A sprung drive wheel hangs on an arm below a carrier's chassis. This piece guides the wheel's coil spring and limits how far the arm moves.

Heights are down from the chassis plate's underside:
- The chassis plate, 8 mm thick, has a countersunk hole for an M10 screw on the post's axis.
- The arm's plate, 12 mm thick with a 20 mm hole, has its lower face at 140 when the arm is fully down.
- It may rise 10 mm. It swings about 2 degrees and shifts about 1 mm sideways as it does.
- The spring is 50 mm outside with 8 mm wire, and stands between the two plates. It is 149 mm long free and 128 fitted.
- The last 21 mm must be drawn in with hand tools.
- Loads: 1.5 kN pull when the carrier is lifted, 2 kN push at the upper stop.
- 80 a year, in swarf and dust.

One turned bar can do all three jobs: guide, upper stop and lower stop. The body is 30 mm in diameter, which leaves the 34 mm bore of the spring 2 mm a side. Below it a 16 mm neck, 22 mm long, passes through the arm's plate. The plate is 12 thick, so it meets the shoulder after 10 mm. The neck also has 2 mm a side in the 20 mm hole, enough for the arm's swing.

Both ends are tapped M10. The lower thread is 36 mm deep, for an M10 x 35 bolt with a 6 mm washer. The bolt catches with 8 mm while the spring is still free, then draws in the remaining 21. The washer stays as the lower stop.

The neck's wall around the thread is the weakest section: 1.5 kN / 122 mm² = 12 MPa. Free-cutting steel is ample, zinc-plated against rust.

The model, in OpenSCAD:

```openscad
// Spring post. Guides the spring; its shoulder and the washer under it bound the swing arm's travel.
// Z runs up from the neck's lower end; the chassis plate's underside is at Z = 140.

$fn = 96;

STEP_Z = 205;
TREAD_T = 3;
PLATE = 8;
PAD_T = 12;
FRAME_Z = STEP_Z - TREAD_T;
WING_Z = FRAME_Z - PLATE;
SEAT_Z = 54;
BUMP = 10;
GUIDE_D = 30;
GUIDE_NECK = 16;
END_THREAD = 26;
DRAW_THREAD = 36;
eps = 0.01;

// A body of revolution about Z from [diameter, z] corners.
module spin(points) {
    rotate_extrude()
        polygon([for (p = points) [p[0] / 2, p[1]]]);
}

module rod(d, z0, z1) {
    translate([0, 0, z0])
        cylinder(d = d, h = z1 - z0);
}

top = WING_Z - SEAT_Z;
shoulder = PAD_T + BUMP;

difference() {
    spin([
        [0, 0],
        [GUIDE_NECK - 1, 0],
        [GUIDE_NECK, 0.5],
        [GUIDE_NECK, shoulder],
        [GUIDE_D, shoulder],
        [GUIDE_D, top],
        [0, top]
    ]);
    rod(10, -eps, DRAW_THREAD);
    rod(10, top - END_THREAD, top + eps);
}
```
